Cells in a classroom robot may be reached only with a screwdriver, and this lid closes their case. The case's rim is flat, 51.5 mm wide and 62.5 mm high, with a mouth of 49.1 x 60.1 mm whose corners are rounded to 1 mm. Two ears, 8 mm wide, carry M3 threads 35 mm above and below the rim's centre. The battery holder is 47 mm wide and 58 mm high, with 0.5 mm of room on each side at the case's floor and 1 mm at its face toward the lid. That face lies 1.25 mm inside the rim, and the lid must keep the holder from moving. Holder and cells weigh 152 g and rest on the lid when the robot stands on its tail. 5,000 are needed a year.

The lid is a flat cover with a locating edge, simple enough for a two-part mould that opens at the face on the case. It is ABS, 1.2 mm thick.

Its outline follows the rim and runs out over both ears, with a 3.2 mm hole in each. The two screws are what makes a tool necessary.

A lip, 1 mm high and 1.2 mm thick, enters the mouth with 0.25 mm of play on each side, so the lid finds its place before the screws go in. The same lip ends 0.25 mm from the holder, but alone it would not keep the holder still. It covers only 0.4 mm of each edge of a centred holder, which can shift by 0.5 to 1 mm; the opposite edge then misses the lip by up to 0.6 mm and, without ribs, could move 1.25 mm, as far as the cover. So the lid has two upright ribs on its inside, 1 mm high and 0.8 mm thick, from the lip's top to its bottom, 20 mm to each side of the middle. They stop the holder after the 0.25 mm that lets the lid close, wherever it lies. The pack's 1.5 N pushes the lid away from the case's walls, so the two screws carry it alone, 70 mm apart. It presses near the upper and lower edges, 5 to 7 mm from the level of the screws, and bows the cover by about 0.2 mm, even with the ribs' stiffness left out. A 0.3 mm chamfer leads the lip into the mouth.

The model, in CadQuery:

```python
"""Battery lid."""

from math import radians, tan
import cadquery as cq

M3_CLEAR = 3.2
INSERT_BOSS = 8
HOLDER_L = 58
HOLDER_W = 47
HOLDER_H = 30
CASE_WALL = 1.2
CASE_PLAY = 0.5
CASE_DRAFT = 1
CASE_ROUND = 1
LID_SCREW = 35
LID_LIP = 1
LID_LIP_T = 1.2
LID_RIB_T = 0.8
LID_RIB_X = 20  # from the middle, clear of the cells' crowns
LID_PLAY = 0.25
CASE_DEEP = CASE_WALL + HOLDER_H + LID_PLAY + LID_LIP
CASE_ROOM = (HOLDER_W + 2 * CASE_PLAY, HOLDER_L + 2 * CASE_PLAY)
CASE_MOUTH = tuple(v + 2 * (CASE_DEEP - CASE_WALL) * tan(radians(CASE_DRAFT)) for v in CASE_ROOM)

# Lies on the case's rim with z = 0; its lip enters the mouth, and two ribs keep the holder in, wherever it lies
lip = [v - 2 * LID_PLAY for v in CASE_MOUTH]
ears = (
    cq.Workplane("XY")
    .slot2D(2 * LID_SCREW + INSERT_BOSS, INSERT_BOSS, 90)
    .extrude(CASE_WALL)
)
lid = (
    cq.Workplane("XY")
    .rect(*[v + 2 * CASE_WALL for v in CASE_MOUTH])
    .extrude(CASE_WALL)
    .edges("|Z")
    .fillet(CASE_ROUND + CASE_WALL)
    .union(ears)
    .edges("|Z")
    .filter(lambda e: abs(e.Center().x) < INSERT_BOSS and abs(e.Center().y) < LID_SCREW - 1)
    .fillet(CASE_ROUND)
    .faces(">Z")
    .workplane(origin=(0, 0, 0))
    .pushPoints([(0, -LID_SCREW), (0, LID_SCREW)])
    .hole(M3_CLEAR)
)

inside = (
    cq.Workplane("XY")
    .rect(*[v - 2 * LID_LIP_T for v in lip])
    .extrude(-LID_LIP)
    .edges("|Z")
    .fillet(CASE_ROUND)
)
ribs = (
    cq.Workplane("XY")
    .pushPoints([(-LID_RIB_X, 0), (LID_RIB_X, 0)])
    .rect(LID_RIB_T, lip[1] - LID_LIP_T)  # the ribs end inside the lip
    .extrude(-LID_LIP)
)
rim = (
    cq.Workplane("XY")
    .rect(*lip)
    .extrude(-LID_LIP)
    .edges("|Z")
    .fillet(CASE_ROUND)
    .faces("<Z")
    .edges()
    .chamfer(0.3)
    .cut(inside)
    .union(ribs)
)

result = lid.union(rim)
```
